Close the underside of a dispensing robot's head, so that a hand under it cannot reach the ball screw and the saddle from below.

Measure forward from the front face of the head's back plate, and sideways from its middle. The plate is 10 mm thick, and its bottom edge has two M3 threads at ±12 mm, 5 mm behind the datum. The hood round the head is 86 mm wide inside, and its front's inner face is at 70 mm.

A ram slides up and down through this opening by 100 mm. It is a channel, open toward the back plate: 70 mm wide, from 33 to 62 mm, with sides 11 mm thick and a front web of 5.5 mm. The screw runs inside the channel. The ram is fitted from the front, after this piece is in place, and must never touch it.

The only load is a push from a finger. 500 a year.

The screw hides inside the ram's channel, so a floor that stopped behind the ram would leave it open from below. The floor therefore has a tongue that reaches into the channel.

It is a flat blank of 1 mm DC01, laser cut and powder coated like the hood. The main part is 85.2 mm wide, 0.4 mm clear of the hood on each side. It runs from the back plate's rear face to 31 mm ahead of the datum. The tongue is 44 mm wide and goes on to 54.5 mm. That leaves 2 mm to the ram's sides, their rear edges and the web.

Nothing crosses in front of the ram, so it can still be fitted from the front. The price is an open gap of 8 mm beside and ahead of it. Two M3 screws into the back plate's edge hold the floor, since it carries nothing.

CAD program (CadQuery, mm):

```python
"""Hood floor. The back plate's front face is y = 0 and forward is -y; z points up from the floor's underside."""

import cadquery as cq

HOOD_W = 88
HOOD_T = 1
HOOD_IN = HOOD_W - 2 * HOOD_T
PLATE_T = 10
RAM_W = 70
RAM_D = 29
RAM_WEB = 5.5
RAM_FLANGE = 11
RAM_BACK = 33
CLEARANCE = {3: 3.4, 4: 4.5, 5: 5.5, 6: 6.6}

FLOOR_SCREW_XS = (-12, 12)
RAM_GAP = 2

shoulder_y = RAM_GAP - RAM_BACK
front_y = RAM_GAP + RAM_WEB - RAM_BACK - RAM_D

tongue = (
    cq.Workplane("XY", origin=(0, front_y, 0))
    .box(RAM_W - 2 * (RAM_FLANGE + RAM_GAP), -front_y, HOOD_T, centered=(True, False, False))
)

floor = (
    cq.Workplane("XY", origin=(0, shoulder_y, 0))
    .box(HOOD_IN - 0.8, PLATE_T - shoulder_y, HOOD_T, centered=(True, False, False))
    .union(tongue)
    .edges("|Z")
    .fillet(1)
    .faces(">Z")
    .workplane(origin=(0, 0, 0))
    .pushPoints([(x, PLATE_T / 2) for x in FLOOR_SCREW_XS])
    .hole(CLEARANCE[3])
)

result = floor
```
